- Swings the link that moves the cover-thread hook of a sewing machine.
- Sits on an upright steel shaft, 9.96 mm in diameter, that rocks 14° either way at up to 4,500 cycles a minute.
- Carries a hardened 4 × 12 mm dowel, parallel to the shaft and 34 mm from its axis. The dowel stands 4.2 mm out below, where a 4 mm link turns on it. The link must not come off it. Its other end turns on a like dowel that stands up from the hook's holder, whose flat top lies 4.4 mm below the lever.
- Force at the dowel: about 190 N, reversing.
- The fitter turns the lever on the shaft to set the hook beside the needles, to within a degree. It must then hold without marking the shaft.
- Yearly need: 300.

The fine angular setting decides the hub. A set screw would dent the shaft and fall back into its old mark, so the hub is slit 2 mm wide and drawn shut by an M4 screw, 11.5 mm from the axis. It grips at any angle.

The lever reverses 9,000 times a minute, so I keep it light: 7075 aluminium, 8 mm thick, tapering to an eye of 4.5 mm radius at the dowel. At 190 N it sees about 22 MPa where it leaves the hub.

The dowel hole is reamed to 3.98 mm for a press fit. Nearly 8 mm of the dowel sits in the lever, and the rest carries the link. The link lies between the lever's flat underside and the top of the holder, with 0.4 mm of play in all. The holder keeps it from dropping off this dowel and the lever keeps it from rising off the other, so no clip is needed.

A laser cuts the outline, a jig locates the two reamed holes, and the slit comes last.

CAD program (FreeCAD, mm):

```python
"""Spreader lever."""

import FreeCAD as App
import Part
from FreeCAD import Vector
from math import acos, cos, degrees, radians, sin

SHAFT_D = 10
ALLOY_FIT = 0.02
LINK_PIN = 4
HUB = 9
EYE = 7
ARM = 8
SPREADER_LEVER = 34
SLIT = 2
LUG = (15.5, -7, 5)
CLAMP_SCREW = 11.5


def polar(centre, r, angle):
    return centre + Vector(r * cos(radians(angle)), r * sin(radians(angle)), 0)


# The beam: its sides are tangents from a circle inside the hub to the eye at the dowel.
eye = 4.5
hub = Vector(0, 0, 0)
tip = Vector(SPREADER_LEVER, 0, 0)
lean = degrees(acos((EYE - eye) / SPREADER_LEVER))
a = polar(hub, EYE, lean)
b = polar(tip, eye, lean)
c = polar(tip, eye, -lean)
d = polar(hub, EYE, -lean)
outline = Part.Wire([
    Part.LineSegment(a, b).toShape(),
    Part.Arc(b, polar(tip, eye, 0), c).toShape(),
    Part.LineSegment(c, d).toShape(),
    Part.LineSegment(d, a).toShape(),
])
web = Part.Face(outline).extrude(Vector(0, 0, ARM))

lug = Part.makeBox(LUG[2] - LUG[1], LUG[0], ARM, Vector(-LUG[2], 0, 0))
corners = [
    e for e in lug.Edges
    if e.BoundBox.ZLength > ARM / 2 and e.BoundBox.YMin > LUG[0] - 0.1
]
lug = lug.makeFillet(1, corners)

slit = Part.makeBox(SLIT, LUG[0] + 1, ARM, Vector(-SLIT / 2, 0, 0))

# Where the head of a split clamp's screw seats.
clamp_screw = Vector(-LUG[2], CLAMP_SCREW, ARM / 2)
along = Vector(1, 0, 0)

# A beam on a hub that is slit toward a side and drawn shut on its shaft.
result = (
    Part.makeCylinder(HUB, ARM)
    .fuse(web)
    .fuse(lug)
    .cut(slit)
    .cut(Part.makeCylinder(SHAFT_D / 2, ARM))
    .cut(Part.makeCylinder((LINK_PIN - ALLOY_FIT) / 2, ARM, tip))
    .cut(Part.makeCylinder(4.5 / 2, LUG[2], clamp_screw, along))
    .cut(Part.makeCylinder(4 / 2, LUG[2] - LUG[1] + 1, clamp_screw, along))
    .removeSplitter()
)
Part.show(result)
```
